An adapter is needed between a screen and the arm that holds it.

The screen has a flat back with the VESA 100 pattern: four M4 threads on a 100 mm square, 10 deep. It weighs 35 N. The arm ends in a flat face, 48 wide and 25 high, behind the pattern's centre, with two M5 threads 28 apart on the level centre line, 14 deep.

- The adapter is fixed to the arm first; the screen is added afterwards and must lie flat on it.
- The four M4 screws must be reachable from behind with the arm in place.
- A hand pushes the screen with 20 N.
- Wiped with solvent.
- Five a year.

A flat plate is enough. It is 116 square, which leaves 8 outside the centres of the four 4.5 holes on the VESA square. Those holes lie well outside the 48 mm arm, so a key reaches them from behind.

The two M5 screws go in from the screen's side, and their heads must vanish. I countersink these holes to 11.2 over a bore of 5.5, which takes 2.85 of depth. In 3 mm sheet that would leave a knife edge; 4 mm leaves a proper rim.

The material is 304, which needs no coating against solvent. Outline and VESA holes are laser cut, and the two middle holes are drilled and countersunk afterwards. The corners are rounded to 8, concentric with the holes. There are no bends.

CAD program (CadQuery, mm):

```python
"""Monitor plate."""

import cadquery as cq

VESA, VESA_PLATE, VESA_T = 100, 116, 4  # VESA 100
ARM_HOLES = 14

plate = (
    cq.Workplane("XY")
    .box(VESA_PLATE, VESA_PLATE, VESA_T, centered=(True, True, False))
    .edges("|Z")
    .fillet(8)
    .faces(">Z")
    .workplane(origin=(0, 0, VESA_T))
    .rarray(VESA, VESA, 2, 2)
    .hole(4.5)
    .faces(">Z")
    .workplane(origin=(0, 0, VESA_T))
    .pushPoints([(-ARM_HOLES, 0), (ARM_HOLES, 0)])
    .cskHole(5.5, 11.2, 90)
)

result = plate
```
